- Job: the main -48 V conductor of a power shelf. It brings 200 A from the rectifiers' collector bar to two contactors and to the priority loads.
- Datum: x middle, y back from the front, z up from the underside; mm.
- Collector: flat top at z 25.5, y 345 to 361, with M6 threads at x 64.5 and 79.5, y 353.
- Contactor terminals: M8, faces at z 95.5, at (x,y) (12,226) and (72,226).
- Insulating post: M8, same height, at (-100,254). The priority loads' conductor bolts down on top of the bar here.
- The deck's rear flange stands at y 316, up to z 62.
- An earthed 0 V bar starts at y 368.
- Keep current density under 5 A/mm² everywhere.
- Yearly need: 3,000.

Three joints lie at one height and one lies 70 lower, so the bar is a flat plate with a folded tail. One piece of 3 mm copper avoids a bolted joint in the 200 A path. It is laser-cut, folded and tinned.

The plate is a band 28 wide that passes both contactor terminals and steps back 28 to reach the post. The two bands overlap over a full 28 at the step, so the section stays 84 mm², or 2.4 A/mm². Beside a 9 mm bolt hole it is 57 mm² and 3.5.

The tail leaves behind the second contactor. It slopes down at 30 degrees from y 278, passes 11 above the deck's rear flange, drops at y 339 and turns back onto the collector. Two 6.6 holes there leave 44 mm², the tightest neck, at 4.5 A/mm². The foot ends at y 361, 7 short of the 0 V bar.

CAD program (CadQuery, mm):

```python
"""Negative bar."""

from math import radians, tan
import cadquery as cq

T = 1.2
BAR_T = 3
BAR_W = 28
CLEAR = {3: 3.4, 4: 4.5, 5: 5.5, 6: 6.6, 8: 9}
MODULE_H = 42
STAKE_H = 0.5
FLOOR_TOP = STAKE_H + T
DECK_Z = FLOOR_TOP + MODULE_H + 0.6
DECK_TOP = DECK_Z + T
POST_H = 50
LEVEL = DECK_TOP + POST_H
PRIORITY_X, SHED_X, BATTERY_X = -100, 12, 72
CONTACT_YS = (186, 226)
BUS_Y = 254
CENTRE_X = -30
BACKPLANE_T = 2
BACKPLANE_TOP = STAKE_H + 6 + BACKPLANE_T
TERMINAL_YS = (376, 353)
TERMINAL_HS = (20, 12)
COLLECTOR_W, COLLECTOR_T, FOOT_PITCH, FOOT_REACH = 16, 5, 15, 14

w, knee, near, drop = BAR_W / 2, 278, CONTACT_YS[1], TERMINAL_YS[1] - FOOT_REACH

# Flat plate
plate = (
    cq.Workplane("XY", origin=(0, 0, LEVEL))
    .polyline([
        (BATTERY_X + w, near - w), (BATTERY_X + w, near + w), (CENTRE_X - w, near + w), (CENTRE_X - w, BUS_Y + w),
        (PRIORITY_X - 2 * w, BUS_Y + w), (PRIORITY_X - 2 * w, BUS_Y - w), (CENTRE_X - 3 * w, BUS_Y - w),
        (CENTRE_X - 3 * w, near - w),
    ])
    .close()
    .extrude(BAR_T)
    .edges("|Z")
    .filter(lambda e: e.Center().x < 0)
    .fillet(3)
)

# Folded strip: its foot lies on a collector
h = BAR_T / 2
z = LEVEL + h
bend_z = z - (drop - knee) * tan(radians(30))
foot_z = BACKPLANE_TOP + TERMINAL_HS[1] + COLLECTOR_T + h
foot_end = TERMINAL_YS[1] + COLLECTOR_W / 2
a, b = h * tan(radians(15)), h * tan(radians(30))

upper = [(knee + a, z + h), (drop + h, bend_z + b), (drop + h, foot_z + h)]
lower = [(knee - a, z - h), (drop - h, bend_z - b), (drop - h, foot_z - h)]
strip = (
    cq.Workplane("YZ", origin=(BATTERY_X - w, 0, 0))
    .polyline([
        (near, z + h), *upper, (foot_end, foot_z + h),
        (foot_end, foot_z - h), *reversed(lower), (near, z - h),
    ])
    .close()
    .extrude(BAR_W)
)
inside = [lower[0], lower[1], upper[2]]
outside = [upper[0], upper[1], lower[2]]
for corners, radius in ((inside, BAR_T), (outside, 2 * BAR_T)):
    for corner in corners:
        strip = strip.edges(cq.selectors.NearestToPointSelector((BATTERY_X, *corner))).fillet(radius)

# Bolt and screw holes, drilled down from the top of the plate
top = cq.Workplane("XY", origin=(0, 0, LEVEL + BAR_T))
bar = (
    plate.union(strip)
    .copyWorkplane(top)
    .pushPoints([(SHED_X, near), (BATTERY_X, near), (PRIORITY_X, BUS_Y)])
    .hole(CLEAR[8])
    .copyWorkplane(top)
    .pushPoints([(BATTERY_X - FOOT_PITCH / 2, TERMINAL_YS[1]), (BATTERY_X + FOOT_PITCH / 2, TERMINAL_YS[1])])
    .hole(CLEAR[6])
)

result = bar
```
